Design the front end of a servo motor: it bolts to the machine, centres the motor there, and holds the shaft's fixed bearing. All stations are behind the mounting face.

- Machine: 40 j6 pilot, 2.5 high; four M5 bolts on a 63 mm circle, at the corners.
- Bearing: 12 × 32 × 10, front face at 6. It takes 298 N radial and 180 N axial toward the machine, and must also hold 80 N rearward if the shaft's preload is lost.
- A shaft circlip, 17.2 across its eyes, is fitted from the front once the bearing is in.
- Housing: 55 square, front end at 8, bore 48.8; corners cut away beyond 17 from both centre lines, with a 6 radius in the inner corner, back to 44.5, as room for the M5 bolts; M3 threads, seen from behind with x to the right and y up, at (−14.2, 23.8), (23.8, 14.2), (14.2, −23.8), (−23.8, −14.2).
- Coil ends begin at 19.6, and at 18 outside a 39.5 diameter.
- Peak torque 8.2 N m. Dust must not pass the joint.
- Yearly need: 5,000.

One piece has to align pilot, bearing and housing, so all three registers are turned on a single A380 die casting. At 5,000 a year the tool pays for itself by forming the bearing hub and the ring-shaped pocket round it, which keep the walls even. The pocket's sides have 3.5° of draft and the flange edge 1.8°.

The bearing sits against a shoulder at 6, and a groove behind it takes a DIN 472 ring, so thrust is held both ways. The hub ends at 18.5 and is 37.2 across there, inside the 39.5 where the coil ends come nearest. In front, a 24 recess gives pliers access to the circlip.

The flange is 8 thick. Its M3 heads sink 3.2 into the mounting face, so a 3 mm head stays below it. The 5 mm spigot carries an O-ring groove against dust.

The model, in CadQuery:

```python
"""Front shield."""

from math import radians, tan
import cadquery as cq

FRAME = 55
CORNER_R = 4.5
HOUSING_AT = 8
LEAD_IN = 0.5
BREAK = 0.3
SPIGOT_L = 5
SPIGOT_PLAY = 0.04
SEAL_DEPTH = 1.2
SEAL_WIDTH = 2
SEAL_LAND = 1.5
M3_CLEAR = 3.4
HEAD_BORE = 5.8
HEAD_DEPTH = 3.2
BOLT_CIRCLE, BOLT_HOLE, PILOT_D, PILOT_H = 63, 5.8, 40, 2.5
RECESS_D, FLANGE_DRAFT = 24, 1.8
FACE_SCREW_OUT, FACE_SCREW_ASIDE = 23.8, 14.2
FACE_SCREWS = [(-FACE_SCREW_ASIDE, FACE_SCREW_OUT), (FACE_SCREW_OUT, FACE_SCREW_ASIDE), (FACE_SCREW_ASIDE, -FACE_SCREW_OUT), (-FACE_SCREW_OUT, -FACE_SCREW_ASIDE)]
FRONT_BEARING, FRONT_BEARING_AT = (12, 32, 10), 6  # 6201: bore, outside, width
FRONT_HUB_D, FRONT_HUB_END, FRONT_POCKET_D, FRONT_POCKET_AT, CORE_DRAFT = 37.2, 18.5, 44, 4, 3.5
SEAT_PLAY = 0.02
BORE_RING_GROOVE = (33.7, 1.3)
FRONT_BORE = 48.8


def lean(depth, draft):
    return depth * tan(radians(draft))


def turned(*points):
    """A turned outline as (radius, z), revolved about z."""
    return cq.Workplane("XZ").polyline(points).close().revolve(360, (0, 0, 0), (0, 1, 0))


def spigot(d, root, way):
    """A spigot's outside from its root to its tip, with O-ring groove and lead-in."""
    r, floor = (d - SPIGOT_PLAY) / 2, d / 2 - SEAL_DEPTH
    steps = [(r, 0), (r, SEAL_LAND), (floor, SEAL_LAND), (floor, SEAL_LAND + SEAL_WIDTH), (r, SEAL_LAND + SEAL_WIDTH), (r, SPIGOT_L - LEAD_IN), (r - BREAK, SPIGOT_L)]
    return [(radius, root + way * z) for radius, z in steps]


def front_pocket():
    """The cored ring between the spigot and the bearing hub."""
    top, outer, hub = HOUSING_AT + SPIGOT_L, FRONT_POCKET_D / 2, FRONT_HUB_D / 2
    pocket = turned((hub + lean(FRONT_HUB_END - FRONT_POCKET_AT, CORE_DRAFT), FRONT_POCKET_AT), (outer - lean(top - FRONT_POCKET_AT, CORE_DRAFT), FRONT_POCKET_AT),
                    (outer, top), (hub + lean(FRONT_HUB_END - top, CORE_DRAFT), top))
    return pocket.faces("<Z").edges("%CIRCLE").fillet(0.9)


def front_hub():
    top = HOUSING_AT + SPIGOT_L
    return turned((0, top), (FRONT_HUB_D / 2 + lean(FRONT_HUB_END - top, CORE_DRAFT), top), (FRONT_HUB_D / 2, FRONT_HUB_END), (0, FRONT_HUB_END))


_, seat_d, seat_w = FRONT_BEARING
seat, seat_end, groove = (seat_d + SEAT_PLAY) / 2, FRONT_BEARING_AT + seat_w, BORE_RING_GROOVE[0] / 2

flange = cq.Sketch().rect(FRAME, FRAME).vertices().fillet(CORNER_R)
shield = cq.Workplane("XY", origin=(0, 0, HOUSING_AT)).placeSketch(flange).extrude(-HOUSING_AT, taper=FLANGE_DRAFT)

# Pilot, spigot and bearing hub
shield = (
    shield
    .union(turned((0, -PILOT_H), (PILOT_D / 2 - BREAK, -PILOT_H), (PILOT_D / 2, BREAK - PILOT_H), (PILOT_D / 2, 0), (0, 0)))
    .union(turned((0, HOUSING_AT), *spigot(FRONT_BORE, HOUSING_AT, 1), (0, HOUSING_AT + SPIGOT_L)))
    .cut(front_pocket())
    .union(front_hub())
)

# Circlip recess, bearing seat G6 and ring groove
shield = shield.cut(
    turned((0, -PILOT_H), (RECESS_D / 2 + BREAK, -PILOT_H), (RECESS_D / 2, BREAK - PILOT_H), (RECESS_D / 2, FRONT_BEARING_AT), (seat, FRONT_BEARING_AT),
           (seat, seat_end), (groove, seat_end), (groove, seat_end + BORE_RING_GROOVE[1]), (seat, seat_end + BORE_RING_GROOVE[1]),
           (seat, FRONT_HUB_END - BREAK), (seat + BREAK, FRONT_HUB_END), (0, FRONT_HUB_END))
)

shield = (
    shield
    .copyWorkplane(cq.Workplane("XY", origin=(0, 0, HOUSING_AT)))
    .polarArray(BOLT_CIRCLE / 2, 45, 360, 4)
    .hole(BOLT_HOLE)
)

# Seen from the front, y runs the other way
front = cq.Plane(origin=(0, 0, 0), xDir=(1, 0, 0), normal=(0, 0, -1))
shield = (
    shield
    .copyWorkplane(cq.Workplane(front))
    .pushPoints([(x, -y) for x, y in FACE_SCREWS])
    .cboreHole(M3_CLEAR, HEAD_BORE, HEAD_DEPTH)
)

result = shield
```
